To lock a drone's folding arm, one hand-turned piece must pull two hinge halves together and stay captive when open. With the split as zero and outward positive, the inner half has a male M40 x 2 thread from -10 to -19 mm. The outer half is 37.4 mm across up to 9 mm, then falls at 45 degrees to a 34 mm sleeve. A fixed ring 37 mm across stops the piece at 46 mm, and when slid back against it the piece must leave the first 10 mm beyond the split clear for folding. Rotor thrust bends the closed joint with up to 46 N m. Users wear wet gloves. Yearly need: 6,000.

This is a union nut. Its thread runs on the inner half, and a 45 degree lip with a 34.3 mm bore bears on the outer half's cone. The lip is too small to pass the 37.4 mm nose, so the nut can't come off inward, and the fixed ring stops it outward.

It is 31 mm long. Slid back 33 mm to the ring, its mouth stands 15 mm beyond the split. Eight millimetres of thread are engaged, so four turns free it.

For grip it has 16 ribs. I have them extruded in 6061-T6 and turn the rest in one chucking, which keeps thread and cone on one axis. Milling ribs on 6,000 pieces would cost far more. A plain 5 mm band at the threaded end is 44 mm across. Over the 40 mm thread its section modulus is 2,650 mm³, so 46 N m gives 17 MPa. It is anodised.

The model, in FreeCAD:

```python
"""Lock collar. A union nut, built along z from the split: it screws onto the inner half and draws the outer half against it by the cone."""

import FreeCAD as App
import Part
from FreeCAD import Vector

HINGE_NOSE_D = 37.4
CONE_X = 9
THREAD_D = 40
COLLAR_D, COLLAR_X, COLLAR_RIBS, COLLAR_BAND = 44, (-18, 13), 16, 5
COLLAR_BORE, COLLAR_LIP_D, COLLAR_THREAD_L = 37.9, 34.3, 11


def turned(profile):
    """The (radius, height) profile revolved about the z axis."""
    points = [Vector(r, 0, z) for r, z in profile]
    face = Part.Face(Part.makePolygon(points + points[:1]))
    return face.revolve(Vector(0, 0, 0), Vector(0, 0, 1), 360)


def ribbed_bar(start, end):
    """The round bar with its grip ribs, from start to end along z."""
    length = end - start
    bar = Part.makeCylinder(COLLAR_D / 2 + 0.2, length, Vector(0, 0, start))
    rib = Part.makeBox(2.8, 5, length, Vector(COLLAR_D / 2 - 1.4, -2.5, start))
    rib = rib.makeFillet(0.9, [e for e in rib.Edges if abs(e.Length - length) < 1e-6])
    ribs = [rib.rotated(Vector(0, 0, 0), Vector(0, 0, 1), i * 360 / COLLAR_RIBS) for i in range(COLLAR_RIBS)]
    return bar.multiFuse(ribs).removeSplitter()


def collar_bore():
    """(radius, z) behind the thread: the lip's cone lies on the outer half's."""
    cone = lambda d: (d / 2, CONE_X + (HINGE_NOSE_D - d) / 2)
    return [cone(COLLAR_BORE), cone(COLLAR_LIP_D), (COLLAR_LIP_D / 2, COLLAR_X[1])]


def collar_band():
    """(radius, z) of the plain band at the threaded end."""
    r, start = COLLAR_D / 2, COLLAR_X[0]
    return [(r - 1, start), (r, start + 1), (r, start + COLLAR_BAND), (r + 2, start + COLLAR_BAND + 2)]


start, end = COLLAR_X
threaded = [(0, start), (THREAD_D / 2, start), (THREAD_D / 2, start + COLLAR_THREAD_L), (COLLAR_BORE / 2, start + COLLAR_THREAD_L)]
collar = ribbed_bar(start, end)
collar = collar.cut(turned([*collar_band(), (COLLAR_D / 2 + 2, start)]))
collar = collar.cut(turned([*threaded, *collar_bore(), (0, end)]))

result = collar.removeSplitter()
Part.show(result)
```
